Please design the soft band that seals a fixed divider in a rotary air chamber, 20,000 a year.

Datum: shaft axis and chamber middle. The rigid divider has a spine 4.5 thick from radius 13.5 to 20.5, and end plates 16.6 wide with outer faces at ±20.5. From each plate a tenon, 12.6 x 5 and centred near radius 17, enters a slot in the floor, 13.1 x 6.8 at its mouth and centred at radius 17.4. The band must close against:
- the bore, 45 across, still, with a groove 0.4 deep and 3 wide lying 3.5 to the rear of the middle;
- both floors at ±22.5, still, with corners of R3 at the bore;
- the hub, 23 across, greased, swinging 90° at a mean of up to 540° a second. At each end it flares from radius 11.5, 1.3 short of the floor, to 12.6 at the floor.

Air at 2 to 8 bar comes from either side, at 0 to 60 °C.

Three of the four edges stand still and one slides, so they get different sections. I mould the band in TPU, 85 Shore A, round the spine in one closed loop. It is bonded there and has no ends to leak.

Toward the hub stand two thin lips, one leaning to each side, squeezed 0.4 mm. The air presses the loaded one on. A solid block would need far more squeeze to hold 8 bar, and would drag on the hub.

On the bore a plain bead is enough: 1.4 wide, 1.0 high as moulded, squeezed 0.3. It swells to fill the groove. Round each tenon lies a collar, 16 x 9.2, backed by the end plate over most of its width and squeezed 0.3 on the floor, so air can't creep through the tenon's slot. It overhangs the plate by 0.7 toward the hub and 1.5 toward the bore; there the air on the loaded side presses it on. The weak spot is toward the bore: the slot's mouth reaches radius 20.8, past the plate, so the 1.2 mm of collar that seals there has only its own stiffness to hold it until the air builds up. Try the first mouldings for leaks there at 2 bar, from either side.

The hard spot is the corner where hub, flare and floor meet. A block 6.2 wide fills it and follows the flare with only 0.15 mm of squeeze, since it rubs there.

CAD program (CadQuery, mm):

```python
"""Divider seal."""

from math import cos, degrees, radians, sin
import cadquery as cq

top_angle = 90
bore_d = 45
floor_z = 22.5
corner_r = 3
hub_d = 23
squeeze = 0.3  # of the bead on the bore and of the collars on the floors
bore_lead, bore_lead_l = 0.4, 1.5  # at both mouths of the bore; the seals swell into the groove that they leave
spigot_h = 3.5
lip_squeeze = 0.4  # on the floors and the hub
lip_reach, lip_land, lip_root_depth = 0.8, 0.3, 1.3
heel_back, heel_gap = 0.7, 0.5
spine_t = 4.5
spine_inset = 2
bead_w, bead_h = 1.4, 0.7
divider_neck_t = 4
corner_block_w, corner_squeeze = 6.2, 0.15  # where its ends follow the flare of the hub's rims
seal_collar_w, seal_collar_l, seal_collar_r = 16, 9.2, 4
rib_t = 2.4
end_plate_w = 16.6
rib_root_r = 0.6
tenon_r = 17
tenon_h = 3
slot_r, slot_l, slot_w = 17.4, 12.5, 6.2  # its mortises are milled, and its tenons pressed in, because the load on them reverses
slot_tight = 0.08
divider_tenon_t = 5  # the tenon's outer side is flattened, to keep it thin
tenon_corner = 1
bore_r = bore_d / 2
hub_r = hub_d / 2
foot = hub_r + spine_inset


def polar(r, angle):
    return r * cos(radians(angle)), r * sin(radians(angle))


def chamber_slice(inset, width):
    """A slice of the chamber along its axis, from the foot to inset short of its bore and floors."""
    return (
        cq.Workplane("XY")
        .box(width, bore_r - inset - foot, 2 * (floor_z - inset), centered=(True, False, True))
        .translate((0, foot, 0))
        .edges("|X and >Y")
        .fillet(max(corner_r - inset, 1))
    )


def joint_groove():
    """The shallow groove that both lead-ins leave in the closed bore, as (depth, z)."""
    return [(0, spigot_h + bore_lead_l), (bore_lead, spigot_h), (0, spigot_h - bore_lead_l)]


def lip(neck):
    """Heel, crest, tip and root of a lip on the side of a neck, as (across, height over the face that it wipes)."""
    return [(neck - heel_back, -heel_gap), (neck + lip_reach, lip_squeeze), (neck + lip_reach + lip_land, lip_squeeze - lip_land), (neck, -lip_root_depth)]


def both_sides(half):
    return half + [(-x, y) for x, y in half[::-1]]


def vane_rim():
    """The lip that flares from each end of the hub and wipes the floor, as (radius, z): heel, crest, tip, root."""
    return [(r, floor_z + height) for r, height in lip(hub_r)]


def divider_end():
    """The end plate, which backs the seal's collar, and the tenon on it."""
    top = floor_z - spine_inset
    plate = (
        cq.Workplane("XY")
        .box(end_plate_w, bore_r - hub_r - 2 * spine_inset, rib_t)
        .translate((0, tenon_r, top - rib_t / 2))
    )
    flat = (
        cq.Workplane("XY")
        .box(2 * slot_l, slot_w, spine_inset + tenon_h, centered=(True, False, False))
        .translate((0, slot_r + divider_tenon_t - slot_w / 2, top))
    )
    tenon = (
        cq.Workplane("XY", origin=(0, slot_r, top))
        .slot2D(slot_l + slot_tight, slot_w + slot_tight)
        .extrude(spine_inset + tenon_h)
        .cut(flat)
        .edges("|Z")
        .edges(">Y")
        .fillet(tenon_corner)
    )
    end = plate.union(tenon)
    root = end.faces("|Z").faces(">Z[-2]").val().innerWires()[0]
    return end.newObject(root.Edges()).fillet(rib_root_r)


def make_divider_core():
    """The spine and the ends of the divider, which the seal is moulded round."""
    # Spine
    spine = (
        cq.Workplane("XY")
        .box(spine_t, bore_r - hub_r - 2 * spine_inset, 2 * (floor_z - spine_inset) - rib_t)
        .translate((0, tenon_r, 0))
    )
    # A plate and a tenon at each end
    end = divider_end()
    return spine.union(end).union(end.mirror("XY"))


def divider_lip():
    """The divider's right lip, laid round the hub, as (x, y): heel, crest, tip, root."""
    return [polar(hub_r - height, top_angle - degrees(across / hub_r)) for across, height in lip(divider_neck_t / 2)]


def rim_clearance():
    """The room that both rims sweep, less the squeeze of the divider's ends on them."""
    (tip_r, tip_z), (root_r, root_z) = [(r - corner_squeeze, z) for r, z in vane_rim()[2:]]
    start, top = (2 * root_r - tip_r, 2 * root_z - tip_z), floor_z + 1
    room = (
        cq.Workplane("XZ")
        .polyline([(0, start[1]), start, (tip_r, tip_z), (tip_r, top), (0, top)])
        .close()
        .revolve(360, (0, 0, 0), (0, 1, 0))
    )
    return room.union(room.mirror("XY"))


def squeezed_chamber():
    """The chamber, larger by the squeeze, with its groove at the joint."""
    r, z = bore_r + squeeze, floor_z + squeeze
    groove = [(r + depth, height) for depth, height in joint_groove()[::-1]]
    return (
        cq.Workplane("XZ")
        .polyline([(0, -z), (r, -z), *groove, (r, z), (0, z)])
        .close()
        .revolve(360, (0, 0, 0), (0, 1, 0))
        .faces("<Z or >Z")
        .edges()
        .fillet(corner_r + squeeze)
    )


def divider_band():
    """The soft band with its middle filled: two lips toward the hub, a bead toward the bore, a collar about each tenon."""
    # Collar, and the block that closes the corner between hub and floor
    collar = (
        cq.Workplane("XY", origin=(0, slot_r, floor_z + squeeze))
        .rect(seal_collar_w, seal_collar_l)
        .extrude(-spine_inset - 2 * squeeze)
        .edges("|Z")
        .fillet(seal_collar_r)
    )
    block = (
        cq.Workplane("XY")
        .box(corner_block_w, 2 * spine_inset, lip_root_depth + squeeze, centered=(True, False, False))
        .translate((0, foot - 2 * spine_inset, floor_z - lip_root_depth))
    )
    corner = collar.union(block)
    # Foot, as wide as the spine, and the bead on it
    band = chamber_slice(bead_h, spine_t).union(chamber_slice(-1, bead_w))
    band = band.union(corner).union(corner.mirror("XY"))
    # Lips
    lips = (
        cq.Workplane("XY")
        .polyline([*both_sides([*divider_lip(), (spine_t / 2, foot)]), (0, hub_r + heel_gap)])
        .close()
        .extrude(floor_z, both=True)
    )
    band = band.union(lips).cut(rim_clearance())
    # Bead and collars take the shape of the chamber, with its groove at the joint
    return band.intersect(squeezed_chamber(), clean=True)


result = divider_band().cut(make_divider_core())
```
